Each end of a wound stator core needs an insulating cap that carries the end turns; one design must serve both ends, 24,000 a year. z = 0 is the core's end face, z pointing away from the core.

The core has a 71 bore and twelve teeth, 9.5 wide, at every 30° from 0°. The slots between them run from 37 to 52 mm along the tooth and open inward through 3 mm mouths. Notches 4.4 wide and 4 deep in its 119.92 outside lie at 30, 90, 150, 210, 270 and 330°. At one end an M4 screw stands in the 90° notch, from 3 mm below the end face. Slot paper stands 3 mm out of the core, and so does the 1 mm wedge that closes each slot's mouth under the coils. Coils of 1.06 wire are wound over the cap under tension, between radii 38.3 and 50.7, up to 6.5 high. A tube 2.8 across passes at radius 57.4, at 30° on one end and, seen from its own side, 150° on the other. The frame round the cap is bored to 118. Expect 105 °C in the winding.

The cap holds tensioned wire at 105 °C next to live copper, so it is injection moulded in flame-retardant PBT with 30% glass. It parts at the face that lies on the core. Square to that face, the plate's own walls would drag in the mould, so they lean in by 1° from it, 0.05 mm a side, and the cheeks' feet narrow to 9.4 with them.

A plate 3 mm thick follows the core's slots, so the paper runs right through it and the copper keeps 3 mm of creepage to the steel. On each tooth two cheeks, 1.8 thick and 7.5 high, hold the coil between radii 38.3 and 50.7 and stand 1 mm above its turns. Left sharp, the plate's edges between them, where the wire turns out of the slot, could hurt its enamel, so they are rounded to 0.5 mm.

Three pegs, 2.5 long, find the notches at 90, 210 and 330° and keep the cap from turning while it is wound. The plate is 111 across and grows outward only at pegs and tube, up to radius 58.8, which still clears the frame. Saddles at both 30° and 150° let the same moulding fit either end.

The model, in build123d:

```python
"""Stator insulator. Covers one end of the stator core, located by three pegs in its notches; z = 0 is the core's end."""

import math
from build123d import *

DRAFT = 1
LEAD_IN = 0.5
STATOR_BORE = 120
TEETH, TOOTH_WIDTH, TOOTH_FROM, TOOTH_TO, SLOT_MOUTH, SLOT_R, CORE_BORE = 12, 9.5, 37, 52, 3, 0.6, 71
NOTCH_WIDTH, NOTCH_DEPTH = 4.4, 4
LINER_PLAY, LINER_T = 0.05, 0.25  # one paper a slot runs through the core and both insulators: 3 mm of creepage at its ends, 4 under the wedge
LINED = LINER_PLAY + LINER_T
WEDGE_T = 1
CAP_D, CAP_T, CHEEK_T, CHEEK_HEIGHT = 111, 3, 1.8, 7.5
SILL_R = 0.5  # on the plate's edges between the cheeks, where the wire turns out of the slot
PEG_ANGLES, PEG_T, PEG_LENGTH = (90, 210, 330), 2.4, 2.5
COIL_FROM = TOOTH_FROM + LINED + WEDGE_T
COIL_TO = 50.7
CONDUIT = (2.4, 2.8, 76)
CONDUIT_R = 57.4
CONDUIT_ANGLE = 30


def drafted(profile, start, end, angle, edge=0):
    """A sketch extruded along Z from start to end, its walls leaning in by the draft angle, its far end rounded by edge."""
    neutral = Plane((0, 0, start), z_dir=(0, 0, end - start))
    with BuildPart() as prisms:
        for face in profile.faces():
            with BuildPart() as prism:
                extrude(Pos(0, 0, start) * face, end - start, dir=(0, 0, 1))
                draft(prism.faces().filter_by(Axis.Z, reverse=True), neutral, angle)
                if edge:
                    fillet(prism.faces().sort_by(Axis.Z, reverse=end > start)[0].edges(), edge)
    return prisms.part


def slot_outline(inset):
    """A winding slot that lies along +X, between the parallel flanks of two teeth."""
    half = 180 / TEETH
    near, far, flank = TOOTH_FROM + inset, TOOTH_TO - inset, TOOTH_WIDTH / 2 + inset
    low, high = (Vector(along_tooth, flank).rotate(Axis.Z, -half) for along_tooth in (near, far))
    slant = math.cos(math.radians(half))
    with BuildSketch() as slot:
        Polygon((near / slant, 0), (low.X, low.Y), (high.X, high.Y), (far / slant, 0), (high.X, -high.Y), (low.X, -low.Y), align=None)
        if inset < SLOT_R:
            fillet([v for v in slot.vertices() if abs(v.Y) > 1], SLOT_R - inset)
    return slot.sketch


def open_slot(inset):
    with BuildSketch() as slot:
        add(slot_outline(inset))
        with Locations((TOOTH_FROM + 1, 0)):
            Rectangle(6, SLOT_MOUTH)
    return slot.sketch


def open_slots():
    """All slots with their mouths."""
    with BuildSketch() as slots:
        with PolarLocations(0, TEETH, 180 / TEETH):
            add(open_slot(0))
    return slots.sketch


peg_from, peg_width = STATOR_BORE / 2 - NOTCH_DEPTH + 2 * LINER_PLAY, NOTCH_WIDTH - 4 * LINER_PLAY
saddles = (CONDUIT_ANGLE, 180 - CONDUIT_ANGLE)  # for the conduit, one for each end of the core
with BuildSketch() as pegs:
    with Locations([Rot(0, 0, a) * Pos(peg_from + PEG_T / 2, 0) for a in PEG_ANGLES]):
        RectangleRounded(PEG_T, peg_width, 1)
cheek_width = TOOTH_WIDTH - 2 * CAP_T * math.tan(math.radians(DRAFT))  # flush with the plate's drafted walls at their feet
with BuildSketch() as cheeks:
    with PolarLocations(COIL_FROM - CHEEK_T / 2, TEETH):
        Rectangle(CHEEK_T, cheek_width)
    with PolarLocations(COIL_TO + CHEEK_T / 2, TEETH):
        Rectangle(CHEEK_T, cheek_width)
with BuildSketch() as plate:
    Circle(CAP_D / 2)
    with Locations([Rot(0, 0, a) * Pos(peg_from, 0) for a in (*PEG_ANGLES, *saddles)]):
        RectangleRounded(2 * PEG_T + 0.4, 2 * NOTCH_WIDTH, 1.5)
    with Locations([Rot(0, 0, a) * Pos(CONDUIT_R + 2, 0) for a in saddles]):
        SlotCenterToCenter(4, CONDUIT[1] + 2 * LINER_PLAY, mode=Mode.SUBTRACT)
    Circle(CORE_BORE / 2 + 0.2, mode=Mode.SUBTRACT)
    add(open_slots(), mode=Mode.SUBTRACT)
with BuildPart() as insulator:
    add(drafted(plate.sketch, 0, CAP_T, DRAFT))
    add(drafted(pegs.sketch, 0, -PEG_LENGTH, DRAFT, LEAD_IN))
    add(drafted(cheeks.sketch, CAP_T, CAP_T + CHEEK_HEIGHT, DRAFT))
    sills = [e for e in insulator.edges() if abs(e.center().Z - CAP_T) < 0.01 and abs(e.length - (COIL_TO - COIL_FROM)) < 0.01]
    fillet(sills, SILL_R)

result = insulator.part
```
